In each wheel of a small robot a slip clutch protects the gearbox. This part sits on the motor's shaft and carries the clutch's stack.

- Shaft: 4 mm, with a flat that leaves 3.5 mm. The hub must slide on it.
- Stack, in order from the outer end: friction washer 16 × 8.2 × 0.5; drive plate, 1 thick, 8.3 mm hole, free to slip; a second such friction washer; pressure washer, 0.8 thick; disc spring 16 × 8.2, 0.56 high when pressed; thin nut M8 × 0.75, 2 thick.
- The pressure washer must turn with the hub but slide along it.
- Slip torque 0.55 N m, spring force about 150 N.
- Room: 3.0 mm outward from the drive plate's outer face, 4.6 mm inward from its inner face.
- Damp air; 2,000 a year.

The stack needs a shoulder at one end, a thread at the other and a driven bore, all on one axis. That is a turned part. Stainless 303 cuts freely and does not rust in damp air.

The flange is 16 mm across, to back the whole friction washer, and 1.8 mm thick. The stem is 8 mm, threaded M8 × 0.75 for the nut. The stack is 5.36 mm high and the stem 5.8 mm, so the nut is fully on the stem with 0.4 mm to spare. Overall length is 7.6 mm, inside the room on both sides.

The bore is broached to a D, 0.04 mm larger than the shaft, so it drives without a set screw and still slides. A flat on the stem, 3.3 mm from the axis, keys the pressure washer. It starts just short of that washer and lies on the same side as the bore's flat, where 1.8 mm of wall remains.

CAD program (FreeCAD, mm):

```python
"""Clutch hub. z = 0 is the flange's outer face, and z runs inward, toward the motor."""

import FreeCAD as App
import Part
from FreeCAD import Vector

SHAFT_D = 4
SHAFT_FLAT = 3.5
CLUTCH_D = 16
STEM_D = 8
STEM_FLAT = 3.3
CLUTCH_FLANGE, CLUTCH_L = 1.8, 7.6
FRICTION_T = 0.5
DRIVE_PLATE_T = 1
PRESSURE_Z = CLUTCH_FLANGE + 2 * FRICTION_T + DRIVE_PLATE_T


def flatted(d, flat, length):
    """A round with one flat, at that distance from its middle."""
    rod = Part.makeCylinder(d / 2, length)
    return rod.cut(Part.makeBox(d, d, length, Vector(flat, -d / 2, 0)))


HUB_BORE, HUB_FLAT = SHAFT_D + 0.04, SHAFT_FLAT - SHAFT_D / 2 + 0.02  # slides on the motor's D shaft
STEM_FLAT_Z = PRESSURE_Z - 0.3

r, flange = STEM_D / 2, CLUTCH_D / 2
hub = Part.makeCylinder(flange, CLUTCH_FLANGE)
stem = Part.makeCylinder(r, CLUTCH_L - 0.5 - CLUTCH_FLANGE, Vector(0, 0, CLUTCH_FLANGE))
tip = Part.makeCone(r, r - 0.5, 0.5, Vector(0, 0, CLUTCH_L - 0.5))
hub = hub.multiFuse([stem, tip]).removeSplitter()
hub = hub.cut(flatted(HUB_BORE, HUB_FLAT, CLUTCH_L))
hub = hub.cut(Part.makeBox(STEM_D, STEM_D, STEM_D, Vector(STEM_FLAT, -r, STEM_FLAT_Z)))  # keys the pressure washer

result = hub.removeSplitter()
Part.show(result)
```
